Where a latch rod meets the forked lug on a drone's folding arm, it needs a joint that swivels and also takes the rod's thread.

Requirements, measured from the middle of the lug:
- The lug is 14 mm wide, with a 7 mm H7 hole across it and a 4.6 mm slot in its middle for the rod.
- The hole is hard anodised and greased.
- The rod is M4 × 0.5 and crosses the hole's axis at right angles. Its end reaches 3 mm past that axis.
- The joint turns nearly 200° each time the arm folds.
- The lever's cheeks pass 7.4 mm either side of the middle; nothing may rub on them.
- Load along the rod: up to about 0.9 kN.
- Outdoor use; 900 a year.

A plain pin, tapped across its middle, does both jobs. Once the rod is screwed in, it lies in the lug's slot and keeps the pin from sliding out, so no clip or head is needed.

I turn it from stainless steel 303, which resists rain without a coating on the running surface. The diameter is 6.92 mm. The 0.08 mm under the hole leaves room for the anodised layer and grease.

At 13.6 mm long it sits 0.2 mm inside each face of the lug, clear of the lever's cheeks. About 4 mm bears on each side of the slot, so the pressure is 900 / (2 × 4 × 6.9) = 16 MPa, low for a greased joint. Chamfers of 0.5 mm help the pin into its hole. The thread goes right through, so the rod can be run deeper for adjustment.

The model, in CadQuery:

```python
"""Lug barrel."""

import cadquery as cq

LEAD_IN = 0.5
MOVING_LUG_W = 14
BARREL_D = 7
ROD_D = 4
BARREL_PLAY = 0.08  # room for the hard coat of its holes and for grease
LUG_BARREL_L = MOVING_LUG_W - 0.4

length = LUG_BARREL_L

barrel = (
    cq.Workplane("XY")
    .circle((BARREL_D - BARREL_PLAY) / 2)
    .extrude(length / 2, both=True)
    .edges("%CIRCLE and (>Z or <Z)")
    .chamfer(LEAD_IN)
)
rod_hole = cq.Workplane("YZ").circle(ROD_D / 2).extrude(BARREL_D, both=True)

result = barrel.cut(rod_hole)
```
